We need 200,000 a year of the half boot that faces the other foot on a toy robot's right leg. The screws go in from this side, so that the show side stays clean.

All sizes are from the floor under the ankle, at the boot's lengthwise seam, with y to the rear and z up.

1. Outer half: it has threaded spigots, 3.5 mm across and 0.6 mm high, at y 6.4, z 5.0 and y −8.3, z 4.2. The screws are 1.7 × 6 mm, and at least 3.5 mm of each must pass the seam.
2. Shin: a disc, 12.6 mm across and 12.4 mm wide, centred at z 16.8, ends in a 7.6 mm ball at z 7 on a 5.2 mm stem, over an O-ring of 4 × 1.2 mm squeezed by 0.25 mm. It turns freely and tilts by 15°.
3. Other boot: stay within the robot's middle plane, 10.5 mm from the seam.
4. The boot is the toy's ballast: its halves together weigh 20 g or more.
5. It may be pulled off the leg with 90 N, and must hold.

Ballast in so small a space means zinc, die-cast and then painted. Metal stays wherever the screws and the socket allow it: this half is solid from the front screw to the heel, and only the toe is hollow. Cored holes thin the solid part: one 1.8 mm across and 5 mm deep ahead of the ankle, and one 3.6 mm across and 6.2 mm deep in its socket.

The screws sit in wells 3.5 mm wide at the bottom, so their heads are sunk. The heads bear 2.0 mm from the seam, which leaves 4.0 mm of each screw for the other half. On the seam side, recesses of 3.7 × 0.7 mm take the spigots with 0.1 mm of play all round. That leaves 1.3 mm of zinc under each head.

Half of the ankle's socket is cast in, with the seat for its ring. The mouth is 6.5 mm across over a 7.6 mm ball, so a pull meets solid metal. At 9.3 mm from the seam, the welt clears the other boot.

The part in FreeCAD (millimetres):

```python
"""Right boot inner."""

import math
import FreeCAD as App
import Part
from FreeCAD import Vector

ANKLE_Z = 7
ANKLE_TILT = 15
DRAFT, CORE_DRAFT = 1, 2
PLAY = 0.1  # a side, between mouldings
LEAD_IN = 0.3
SOCKET_PLAY, SOCKET_SHIFT = 0.07, 0.1  # a socket is larger than its ball, and lies toward its O-ring, so that the ball rests on the lip
LEG_RING = (4, 1.2)
BALL_SQUEEZE = 0.25
OVERRUN = 2  # lofts run so far past their parting plane, and are trimmed to it
LEG_BALL_D = 7.6
BOOT_SCREW = (1.7, 6)
SPIGOT_H = 0.7
LEG_WELL_D = 3.5
ANKLE_STEM_D = 5.2
ANKLE_BOSS_D = 9.8
BOOT_ROWS = [  # z, half length, half width (twice), fullness, centre
    (1.2, 15.8, 8.8, 8.8, 3.2, -3.3), (3, 15.7, 8.7, 8.7, 3.2, -3.3), (5, 15.1, 8.5, 8.5, 3.2, -3), (6.3, 13.1, 8.2, 8.2, 3.2, -1.3),
    (8, 10.4, 7.6, 7.6, 3.1, 1), (10, 7.9, 6.8, 6.8, 3, 2.8), (12.4, 5.2, 5.2, 5.2, 2.8, 4)]
WELT_ROWS = [(-0.2, 15.7, 8.7, 8.7, 3.2, -3.3), (0.7, 16.3, 9.3, 9.3, 3.2, -3.3), (1.8, 16.3, 9.3, 9.3, 3.2, -3.3), (2.7, 15.3, 8.3, 8.3, 3.2, -3.3)]
SOLE_DRAFT = 0.6
INSTEP = [(-16.6, 4.4), (-2, 4.4), (-2, 11.6), (-15.8, 5.9)]  # y, z
INSTEP_TIERS = [(5.6, 0), (3.3, 0.45)]  # half width, lift
LACES, LACE_D, LACE_W, LACE_RUN = 7, 0.7, 3.8, (-14.4, -7.2)
ANKLE_DISH = [(3.4, 2.45), (4.2, 2.75, 2), (5.2, 3.15, 6), (6.5, 3.9, 6), (8, 5.1, 3), (8.8, 6.9)]  # radius, height over the ankle, blend
BOOT_SCREWS, BOOT_SCREW_SEAT = [(6.4, 5), (-8.3, 4.2)], 2
BOOT_BOSSES = [(6.6, 9.2), (5, 8.9)]  # round bosses over the screws: diameter, height
BOOT_ROOM = [(0, [(-17.2, 1.6), (0, 1.6), (0, 8.3), (-4.4, 8.3), (-16.2, 4)]),
             (6.1, [(-13.8, 1.85), (0, 1.85), (0, 7.2), (-3, 7.2), (-13, 3.5)])]  # x and outline
BOOT_WEB = 0.8
ARCH_CORE = ((-4.9, 2.3), 1.8)
BOOT_CORE_L = 5
OUTER = App.Placement(Vector(0, 0, 0), App.Rotation(Vector(1, 1, 1), 120))  # x to the rear, y up, normal to the robot's left


def slope(degrees):
    return math.tan(math.radians(degrees))


def running(steps):
    """The running totals of steps, from 0."""
    totals = [0]
    for step in steps:
        totals.append(totals[-1] + step)
    return totals


def faired(rows, count):
    """Rows at even steps along the natural cubic spline through the given ones."""
    steps = [math.dist(a[:4], b[:4]) for a, b in zip(rows, rows[1:])]
    marks, columns = running(steps), []
    for values in zip(*rows):
        bends = [0] * len(rows)
        for k in [*range(1, len(steps))] * 30:
            turn = (values[k + 1] - values[k]) / steps[k] - (values[k] - values[k - 1]) / steps[k - 1]
            bends[k] = (6 * turn - steps[k - 1] * bends[k - 1] - steps[k] * bends[k + 1]) / (2 * (steps[k - 1] + steps[k]))
        columns.append([])
        for run in (marks[-1] * i / (count - 1) for i in range(count)):
            k = min(sum(mark <= run for mark in marks), len(steps)) - 1
            t = (run - marks[k]) / steps[k]
            sag = ((1 - t) ** 3 - (1 - t)) * bends[k] + (t ** 3 - t) * bends[k + 1]
            columns[-1].append((1 - t) * values[k] + t * values[k + 1] + sag * steps[k] ** 2 / 6)
    return list(zip(*columns))


def section(z, half, depth, full, centre, lean, crown):
    """A D-shaped level section that stands out of the parting plane by depth, and leans in by its draft."""
    lean = min(lean, 0.3 * half / depth)
    turns = [k * math.pi / 400 for k in range(201)]
    rises = [depth * math.sin(t) ** (2 / full) for t in turns]
    side = [(half + lean * OVERRUN, -OVERRUN), *(((half - lean * r) * abs(math.cos(t)) ** (2 / crown), r) for t, r in zip(turns, rises))]
    fine = [Vector(v, centre + u, z) for u, v in side + [(-u, v) for u, v in side[-2::-1]]]
    run = running((b - a).Length for a, b in zip(fine, fine[1:]))
    points = [fine[0]]
    for k in range(1, 20):
        s = run[-1] * k / 20
        i = sum(mark <= s for mark in run) - 1
        points.append(fine[i] + (fine[i + 1] - fine[i]) * ((s - run[i]) / (run[i + 1] - run[i])))
    points.append(fine[-1])
    start, end = [Vector(way, -lean, 0).normalize() * (run[-1] / 20) for way in (1, -1)]
    curve = Part.BSplineCurve()
    curve.interpolate(Points=points, Parameters=[float(k) for k in range(21)], InitialTangent=start, FinalTangent=end)
    return Part.Wire([curve.toShape(), Part.LineSegment(fine[-1], fine[0]).toShape()])


def half_body(rows, draft=DRAFT, crown=2.4, count=16):
    """A smooth half solid on one side of the parting plane, lofted upward through rows. crown: 2 is round across, 4 nearly flat."""
    rows = faired(rows, count)
    near = [(rows[max(k - 1, 0)], rows[min(k + 1, count - 1)]) for k in range(count)]
    steep = [min(math.hypot(1, (abs(b[1] - a[1]) + abs(b[5] - a[5])) / (b[0] - a[0])), 4) for a, b in near]
    sections = [section(z, half, depth, full, centre, slope(draft) * s, crown)
                for (z, half, depth, _, full, centre), s in zip(rows, steep)]
    return Part.makeLoft(sections, True, False, False, 8).cut(beyond_parting())


def beyond_parting():
    """All that lies behind the parting plane."""
    return Part.makeBox(60, 120, 120, Vector(-60, -60, -60))


def blended(points):
    """A polygon through (u, v) points; a third number rounds that corner."""
    corners, turns = [Vector(p[0], p[1], 0) for p in points], []
    for before, corner, after, given in zip(corners[-1:] + corners, corners, corners[1:] + corners[:1], points):
        if len(given) == 2:
            turns.append([corner])
            continue
        a, b, radius = (before - corner).normalize(), (after - corner).normalize(), given[2]
        half = a.getAngle(b) / 2
        middle = corner + (a + b).normalize() * (radius / math.sin(half) - radius)
        turns.append([corner + a * (radius / math.tan(half)), middle, corner + b * (radius / math.tan(half))])
    edges = []
    for turn, following in zip(turns, turns[1:] + turns[:1]):
        if len(turn) == 3:
            edges.append(Part.Arc(*turn).toShape())
        edges.append(Part.LineSegment(turn[-1], following[0]).toShape())
    return Part.Wire(edges)


def revolved(profile):
    """A solid of revolution about Z, through (radius, height) points, blended where they have a third number."""
    face = Part.Face(blended(profile)).rotated(Vector(0, 0, 0), Vector(1, 0, 0), 90)
    return face.revolve(Vector(0, 0, 0), Vector(0, 0, 1), 360)


def turned(profile, at):
    """A solid of revolution about the parting plane's normal at (y, z)."""
    return revolved(profile).rotated(Vector(0, 0, 0), Vector(0, 1, 0), 90).translated(Vector(0, at[0], at[1]))


def pin(at, d, start, end, draft=DRAFT):
    """A round boss or core pin along the plane's normal: d across at start, and narrowing toward end by its draft."""
    return turned([(0, start), (d / 2, start), (d / 2 - abs(end - start) * slope(draft), end), (0, end)], at)


def recess(at, d, mouth, floor, lead_in=LEAD_IN):
    """A hole with a lead-in at its mouth."""
    r = d / 2
    return turned([(0, mouth - lead_in), (r + lead_in, mouth - lead_in), (r + lead_in, mouth), (r, mouth + lead_in),
                   (r, floor), (0, floor)], at)


def rib(across, up, start, end, draft=DRAFT):
    """A rectangular rib or pocket along the plane's normal: between its limits at start, and narrowing toward end by its draft."""
    (u0, u1), (v0, v1) = sorted(across), sorted(up)
    ends = []
    for h, e in ((start, 0), (end, abs(end - start) * slope(draft))):
        corners = [Vector(h, u0 + e, v0 + e), Vector(h, u1 - e, v0 + e), Vector(h, u1 - e, v1 - e), Vector(h, u0 + e, v1 - e)]
        ends.append(Part.makePolygon(corners + corners[:1]))
    return Part.makeLoft(ends, True, True)


def rounded(points, radius):
    return blended([(*p, radius) for p in points])


def ruled(levels):
    """A solid along the plane's normal, straight from one (height, outline) to the next."""
    solid = Part.makeLoft([outline.translated(Vector(0, 0, h)) for h, outline in levels], True, True)
    return solid.transformed(OUTER.toMatrix())


def ring_rise(ball_d, ring, squeeze):
    """How far from a ball's centre an O-ring lies that the ball squeezes by so much."""
    bore, cord = ring
    return math.sqrt(((ball_d + cord) / 2 - squeeze) ** 2 - ((bore + cord) / 2) ** 2)


def ball_socket(at, ball_d, ring, squeeze):
    """Room for a ball, and for the O-ring under it that presses it on the socket's lip."""
    (bore, cord), (y, z) = ring, at
    rise, r = ring_rise(ball_d, ring, squeeze), bore / 2 + cord
    seat = [(0, rise - cord), (r, rise - cord), (r, rise + cord / 2 - 0.02), (0, rise + cord / 2 + 0.08)]
    ball = Part.makeSphere(ball_d / 2 + SOCKET_PLAY).transformed(OUTER.toMatrix())
    return [ball.translated(Vector(0, y, z - SOCKET_SHIFT)),
            revolved(seat).rotated(Vector(0, 0, 0), Vector(0, 1, 0), 180).translated(Vector(0, y, z))]


def screw_well(at, seat, d, hole):
    """The well that a screw is driven down, and the hole through its floor."""
    return turned([(0, -3), (hole / 2, -3), (hole / 2, seat), (d / 2, seat), (d / 2 + 28 * slope(DRAFT), seat + 28), (0, seat + 28)], at)


def ankle_dish():
    """Room for the shin to turn and tilt. The socket's rim is the ankle's stop."""
    r = ANKLE_STEM_D / 2 / math.cos(math.radians(ANKLE_TILT)) + 0.02
    lip = ANKLE_DISH[0][1]
    dish = revolved([(0, 0), (r, 0), (r + lip * slope(ANKLE_TILT), lip), *ANKLE_DISH[1:], (0, ANKLE_DISH[-1][1])])
    return dish.rotated(Vector(0, 0, 0), Vector(0, 0, 1), 180).translated(Vector(0, 0, ANKLE_Z))


def boot_half(boss_d, room_end):
    """The half of a boot that lies toward +x, hollow from the toe to y = room_end. The floor under the ankle is its origin."""
    (y0, z0), (y1, z1) = INSTEP[-1], INSTEP[-2]
    lift = INSTEP_TIERS[-1][1]
    front, web, top = BOOT_SCREWS[1], BOOT_WEB * boss_d / 2, BOOT_ROWS[-1][0]

    room = ruled([(x - 0.5 * (x == 0), rounded(outline, 0.6)) for x, outline in BOOT_ROOM])
    room = room.cut([pin(front, boss_d, -1, 9, -1.5), rib((front[0] - web, front[0] + web), (0, top), -1, 9, -1.5)])
    room = room.cut([pin((0, ANKLE_Z), ANKLE_BOSS_D, -1, 9, -1.5), rib((room_end, BOOT_SCREWS[0][0]), (0, top), -1, 9, -1.5)])

    half = half_body(BOOT_ROWS, crown=3.2)
    half = half.fuse(half_body(WELT_ROWS, crown=3.2, count=7))
    for w, up in INSTEP_TIERS:
        half = half.fuse(ruled([(x, rounded(INSTEP, 0.8).translated(Vector(drop, up - drop, 0)))
                                for x, drop in ((-1, 0), (w - 0.6, 0.12), (w + 0.4, 1))]))
    laces = [LACE_RUN[0] + (LACE_RUN[1] - LACE_RUN[0]) * k / (LACES - 1) for k in range(LACES)]
    half = half.fuse([pin((y, z0 + (z1 - z0) * (y - y0) / (y1 - y0) + lift - 0.18), LACE_D, -1, LACE_W / 2) for y in laces])
    for at, (d, height) in zip(BOOT_SCREWS, BOOT_BOSSES):
        half = half.fuse(turned([(0, 5), (d / 2 + 0.3, 5), (d / 2, height, 0.6), (0, height)], at))
    half = half.cut(beyond_parting())
    sole = Part.makeBox(120, 120, 60, Vector(-60, -60, -60))
    half = half.cut(sole.rotated(Vector(0, 0, 0), Vector(0, 1, 0), -SOLE_DRAFT)).removeSplitter()
    half = half.cut(room)
    half = half.cut([ankle_dish(), *ball_socket((0, ANKLE_Z), LEG_BALL_D, LEG_RING, BALL_SQUEEZE)])
    return half.cut(pin((0, ANKLE_Z - 0.8), 3.6, 0, 6.2, CORE_DRAFT))


def make_right_boot_inner():
    half = boot_half(5.6, BOOT_SCREWS[1][0])
    half = half.cut(pin(*ARCH_CORE, 0, BOOT_CORE_L, CORE_DRAFT))
    half = half.cut([screw_well(at, BOOT_SCREW_SEAT, LEG_WELL_D, BOOT_SCREW[0] + 2 * PLAY) for at in BOOT_SCREWS])
    half = half.cut([recess(at, LEG_WELL_D + 2 * PLAY, 0, SPIGOT_H) for at in BOOT_SCREWS])
    return half.removeSplitter()


result = make_right_boot_inner()
Part.show(result)
```
